- One of two posts from which a soccer robot's ball-roller frame swings; they also carry the front of an upper deck.
- Datum: pivot axis; y forward, z up. The frame swings back 4° from rest.
- Floor plate: top at z = −45, ends at y = −3; M3 screws from below at y = −18.5 and −8.5.
- Deck: underside at z = 36, M3 screw from above at y = 0.
- Pivot: 6 mm axle in a flanged plain bush, 8 mm outside.
- Sideways, the screws stand 4.7 mm from the frame's cheek; the bush's 1 mm flange and 0.2 mm play lie between post and cheek.
- The frame's motor, 22 across, crosses one post, at rest at y = −1.7, z = −18.2.
- A 3 mm hard pin in the cheek, at rest at radius 36, 112° below forward, enters the post by 3.3 mm and must be stopped at both ends of the swing.
- Loads: pivot 50 N back and 95 N up; pin about 1,200 N, an estimate.
- 80 a year.

The motor lies straight below the pivot, so a straight post is impossible on that side. I let the post curve behind it, and use the same shape on both sides: one program, no left and right.

It is milled from 6061, 7 mm thick, which fills the room up to the bush's flange with the screws in the middle. A hollow of 25 mm is centred on the middle of the motor's swing and leaves at least 0.8 mm all round. Behind it the post is 7.2 mm wide. The pivot forces make 2.7 N m there, about 44 MPa in bending, which 6061 bears well.

The swing is limited by a 5.5 mm hole round the pin. It leaves 1.25 mm each way, which at 36 mm radius is the required 2° either side of the middle. The pin is much thinner than the hole, so at 1,200 N it bears on a line 3.3 mm long and not on its full width: about 1,400 MPa at the peak by Hertz's formula, far above the 276 MPa at which 6061-T6 yields. It will dent the hole's wall, by roughly 0.01 mm at the first such blow; how far the dent grows under repeated blows is to be tested.

The foot spreads 17 mm along the plate for its two tapped holes. Above the pivot a 10 mm wide column rises to the deck, tapped in its end.

The model, in FreeCAD:

```python
"""Pivot post. The pivot is the z axis; x is forward and y is up (the brief's y and z)."""

import math
import FreeCAD as App
import Part
from FreeCAD import Vector

PLATE_Z, PLATE_T = 23, 10
PLATE_TOP = PLATE_Z + PLATE_T
LEAD = 0.4  # lead-in chamfer of the bush's seat
PITCH = {2: 0.4, 2.5: 0.45, 3: 0.5, 4: 0.7, 6: 1}
DECK_Z = 114
PIVOT_Z = 78
ROCK = 4
DRIBBLER_AT = (15, -46)
STOP_R, STOP_ANGLE, STOP_HOLE = 36, -112, 5.5  # a pin in each cheek runs in a hole of its post, which ends the swing both ways
PIVOT_BUSH_D = 8
PIVOT_POST_T, PIVOT_POST_W, PIVOT_POST_CORNER = 7, 10, 3.5  # the posts curve round the motor, and go on up to carry the deck
PIVOT_POST_FOOT, PIVOT_POST_TOP = PLATE_TOP - PIVOT_Z, DECK_Z - PIVOT_Z
PIVOT_POST_OUTLINE = ((-22, PIVOT_POST_FOOT), (-5, PIVOT_POST_FOOT), (-5, -18), (6.5, -12), (6.5, 4), (PIVOT_POST_W / 2, 9),
                      (PIVOT_POST_W / 2, PIVOT_POST_TOP), (-PIVOT_POST_W / 2, PIVOT_POST_TOP), (-PIVOT_POST_W / 2, 12), (-22, -8))
PIVOT_POST_HOLLOW, PIVOT_POST_SCREWS, PIVOT_POST_THREAD = 25, (-18.5, -8.5), 7.5
SPUR_MODULE = 0.6
ROLLER_TEETH = 22
IDLER_TEETH = 28
MOTOR_TEETH = 30
MESH = 121  # the three gears lie in this line from the roller


def polar(radius, angle):
    return radius * math.cos(math.radians(angle)), radius * math.sin(math.radians(angle))


def beyond(point, distance, angle):
    return tuple(a + b for a, b in zip(point, polar(distance, angle)))


STOP_HOLE_AT = polar(STOP_R, STOP_ANGLE - ROCK / 2)
IDLER_AT = beyond(DRIBBLER_AT, SPUR_MODULE * (ROLLER_TEETH + IDLER_TEETH) / 2, MESH)
DRIBBLER_MOTOR_AT = beyond(IDLER_AT, SPUR_MODULE * (IDLER_TEETH + MOTOR_TEETH) / 2, MESH)


def bore(shape, d, depth, at, into):
    """A flat-bottomed hole, from a point into the part."""
    return shape.cut(Part.makeCylinder(d / 2, depth, at, into))


def tapped(shape, d, depth, at, into):
    """A blind thread; its core hole runs three pitches deeper."""
    shape = bore(shape, d, depth, at, into)
    return bore(shape, d - PITCH[d], depth + 3 * PITCH[d], at, into)


def upright_edges(shape, low, high):
    """The edges along z whose y lies between low and high."""
    return [e for e in shape.Edges if abs(e.CenterOfMass.z) < 1e-4 and low < e.CenterOfMass.y < high]


UP, DOWN = Vector(0, 0, 1), Vector(0, 0, -1)
half = PIVOT_POST_T / 2

points = [Vector(x, y, -half) for x, y in PIVOT_POST_OUTLINE]
outline = Part.Face(Part.makePolygon(points + points[:1]))
post = outline.extrude(Vector(0, 0, PIVOT_POST_T))
hollow_at = App.Rotation(UP, -ROCK / 2).multVec(Vector(*DRIBBLER_MOTOR_AT, -half))
post = bore(post, PIVOT_POST_HOLLOW, PIVOT_POST_T, hollow_at, UP)
post = post.makeFillet(PIVOT_POST_CORNER, upright_edges(post, 0, PIVOT_POST_TOP - 1))
post = post.makeFillet(1, upright_edges(post, PIVOT_POST_FOOT + 1, 0))
post = bore(post, STOP_HOLE, PIVOT_POST_T, Vector(*STOP_HOLE_AT, -half), UP)

# the bush's seat, with a lead-in at both ends
post = bore(post, PIVOT_BUSH_D, PIVOT_POST_T, Vector(0, 0, -half), UP)
for at, into in ((Vector(0, 0, half), DOWN), (Vector(0, 0, -half), UP)):
    post = post.cut(Part.makeCone(PIVOT_BUSH_D / 2 + LEAD, PIVOT_BUSH_D / 2, LEAD, at, into))

for along in PIVOT_POST_SCREWS:
    post = tapped(post, 3, PIVOT_POST_THREAD, Vector(along, PIVOT_POST_FOOT, 0), Vector(0, 1, 0))
post = tapped(post, 3, PIVOT_POST_THREAD, Vector(0, PIVOT_POST_TOP, 0), Vector(0, -1, 0))

result = post
Part.show(result)
```
